Design the cross bar that carries the two front feet of a 58 kg therapy cycle.

- It joins a 25 × 25 mm steel stem at its middle. The stem's end is hollowed to fit a round of 35 mm.
- The bar's axis runs 29 mm above the floor.
- A rubber foot sits 250 mm to each side of the middle. Each is 10 mm high, with an M8 stud 20 mm long, and screws into a blind rivet nut with a 1.5 mm head that needs an 11 mm hole and sheet of 0.5 to 3 mm.
- When the machine is about to tip, the feet carry its full weight, 285 N each.
- Bar and end closures must stay within the machine's 600 mm width.
- Floors are mopped, and the ends must not cut or collect water.
- Yearly need: 500.

The stem's hollowed end calls for a 35 mm round. A tube in S235 welds to it directly and takes rivet nuts in its wall, so I saw it from stock with a 2 mm wall.

Each foot's 285 N acts 237.5 mm from the stem's side. That is 68 N m on a section of 1,620 mm³, or 42 MPa, so a heavier wall would bring nothing.

The height works out without packing: the tube's underside is 11.5 mm above the floor, which the rivet nut's 1.5 mm head and the 10 mm foot fill. The two 11 mm holes go through the lower wall only, leaving the top closed.

At 562 mm long, the tube reaches 31 mm past each foot's axis and leaves room for bought push-in plugs inside the 600 mm.

The model, in build123d:

```python
"""Stand tube."""

from build123d import *

SIDES = LEFT, RIGHT = -1, 1
STAND_D = 35
STAND_HALF = 281
STAND_FOOT_Y = 250
STAND_WALL = 2
FOOT_HOLE = 11


def drill(at, along, d, depth):
    add(Solid.make_cylinder(d / 2, depth, Plane(at, z_dir=along)), mode=Mode.SUBTRACT)


with BuildPart() as tube:
    with BuildSketch(Plane.XZ):
        Circle(STAND_D / 2)
        Circle(STAND_D / 2 - STAND_WALL, mode=Mode.SUBTRACT)
    extrude(amount=STAND_HALF, both=True)
    for side in SIDES:
        drill((0, side * STAND_FOOT_Y, 0), (0, 0, -1), FOOT_HOLE, STAND_D)

result = tube.part
```
